The moving inner frame of a forklift mast has two upright channel rails. Besides its top beam it needs two cross members to keep the rails parallel; this is that member, 400 a year.

Take the rails' rear faces as datum. The rails' outer backs are 480 mm apart, and each rear face is 45 wide, inwards from there. The fork carriage runs between the rails up to 5 mm in front of the datum, so nothing may project forwards. Behind, fixed parts of the outer mast pass at 36 mm as the frame rises.

Design for a load standing 100 mm off centre: 1.47 kN m that tries to rack the frame, and 4.6 kN sideways on a rail, acting 60 mm in front of the datum. Rails are weldable structural steel.

With 5 mm in front of the rails and 36 behind, the tie can only be a flat bar laid across their rear faces. I take 30 mm of depth, which leaves 6 to the fixed mast.

Its height does the work against racking. At 60 mm the section modulus is 30 × 60² / 6 = 18,000 mm³. If one end took the whole 1.47 kN m it would see 82 MPa. The sideways force acts 75 mm in front of the bar's middle, so it also bends the bar flatwise: 4,600 × 75 / (60 × 30² / 6) is 38 MPa, and its plain pull adds under 3 MPa. All together that is about 123 MPa, against a yield of 345 MPa for S355 of this thickness.

S355 flat bar in 60 × 30 is sawn to 480 mm and needs no other work. That length laps the full 45 mm of each rail, so fillet welds can run along the upper and lower edges. There are no holes, and the bar fits either way round.

The model, in CadQuery:

```python
"""Inner tie. The origin is the middle of the bar, +x forwards and z up; the rails' rear faces lie at x = 15."""

import cadquery as cq

MAST_Y = 290
INNER_Y = MAST_Y - 50

result = cq.Workplane("XY").box(30, 2 * INNER_Y, 60)
```
